We need the upper half of the clamp that holds a drone's arm tube in the frame. There are two per arm and six arms, so 18,000 a year.

Measure from the tube's axis. The tube is 40 mm round with flats 37 mm apart above and below, blended at 8 mm radius. The lower half is a block 8 mm long along the tube. It ends 0.5 mm below the axis and has cheeks 54 mm apart that rise on both sides of your part. Two M3 threads in it stand 23.5 mm either side of the axis. Keys reach them from above through 5 mm holes in a frame plate, whose underside is 23 mm above the axis.

At the inner clamp an M3 screw comes down through that plate on the centre line and must enter the tube by about 1.5 mm, to stop it pulling out. At full thrust the outer clamp's tube pushes up with 1,030 N.

The profile is constant along the tube, so I laser cut it from 7.94 mm 6061 plate, drill and tap it in a jig, and anodise it. No casting tool is needed.

The cut-out follows the tube's flats, so the arm cannot turn. The underside stops 0.5 mm above the axis. With the block's own 0.5 mm this leaves a 1 mm slit, and the screws close on the tube before the halves meet. At 53.4 mm wide, the cap drops between the cheeks with 0.3 mm each side.

The screw heads sit on lands 12 mm above the axis, well below the frame plate. Each M3 screw takes 515 N, about 115 MPa on its core.

The crown rises to 23 mm, so the plate backs it against lift. It also leaves 4.5 mm of thread for the retaining screw. Every cap is tapped there, so one part serves both clamps.

The part in build123d (millimetres):

```python
"""Saddle cap."""

from collections import namedtuple
from build123d import *

SUB, KEEP = Mode.SUBTRACT, Mode.INTERSECT
SIDES = (1, -1)
PITCH = {3: 0.5, 4: 0.7, 5: 0.8, 6: 1.0}
CLEAR = {3: 3.4, 4: 4.5, 5: 5.5, 6: 6.6}
DECK = 23
SADDLE_T = 7.94
SADDLE_GAP = 54
CLAMP_SCREW_Y = 23.5
CLAMP_SLIT = 1
CAP_LAND = 12
TUBE_D = 40
TUBE_FLATS = 37
TUBE_CORNER = 8
SINK_D = 5.4
Bore = namedtuple("Bore", "at along d depth kind", defaults=["plain"])  # kind: plain, sunk (countersunk), reamed, tapped (through) or blind (tapped)


def level(z):
    return Plane.XY.offset(z)


def outline(points, plane=Plane.XY, radius=0):
    """A sketch of straight sides, with its corners rounded."""
    face = Face(Wire.make_polygon([(*p, 0) for p in points]))
    face = face if face.normal_at().Z > 0 else Face(Wire.make_polygon([(*p, 0) for p in points[::-1]]))
    return plane * (face.fillet_2d(radius, face.vertices()) if radius else face)


def section(points):
    """The half section (radius, height) of a round piece."""
    return outline(points, Plane.XZ)


def pilot_depth(bore):
    """How deep a tapped hole is drilled."""
    return bore.depth + (3 if bore.kind == "blind" else 4) * PITCH[bore.d]


def drilled(bores):
    """What drills and taps take out."""
    cutters = []
    for bore in bores:
        r = bore.d / 2
        shape = [(0, 0), (r, 0), (r, bore.depth), (0, bore.depth)]
        if bore.kind == "blind":
            core, deep = r - PITCH[bore.d] / 2, pilot_depth(bore)
            shape[3:] = [(core, bore.depth), (core, deep), (0, deep + 0.6 * core)]
        if bore.kind == "sunk":
            shape[1:2] = [(SINK_D / 2, 0), (r, SINK_D / 2 - r)]
        cutters.append(Plane(bore.at, z_dir=bore.along) * Solid.revolve(section(shape), 360, Axis.Z))
    return cutters


def tube_section(grow=0.0, z=0):
    """The inner arm's outline: round, with a flat above and below."""
    with BuildSketch(level(z)) as sketch:
        Circle(TUBE_D / 2 + grow)
        Rectangle(2 * TUBE_D, TUBE_FLATS + 2 * grow, mode=KEEP)
        fillet([v for v in sketch.vertices() if abs(v.Y) > 1], TUBE_CORNER + grow)
    return sketch.sketch


CAP_HOLES = [*[Bore((x * CLAMP_SCREW_Y, CAP_LAND, SADDLE_T / 2), (0, -1, 0), CLEAR[3], CAP_LAND + 1) for x in SIDES],
             Bore((0, DECK, SADDLE_T / 2), (0, -1, 0), 3, DECK - TUBE_FLATS / 2, "tapped")]


def saddle_cap_blank():
    half = SADDLE_GAP / 2 - 0.3
    right = [(half, CLAMP_SLIT / 2), (half, CAP_LAND), (TUBE_D / 2, CAP_LAND), (16, 18), (10, DECK)]
    with BuildPart() as cap:
        with BuildSketch():
            add(outline(right + [(-x, y) for x, y in right[::-1]], radius=0.8))
            add(tube_section(), mode=SUB)
        extrude(amount=SADDLE_T)
    return cap.part


with BuildPart() as cap:
    add(saddle_cap_blank())
    add(drilled(CAP_HOLES), mode=SUB)

result = cap.part
```
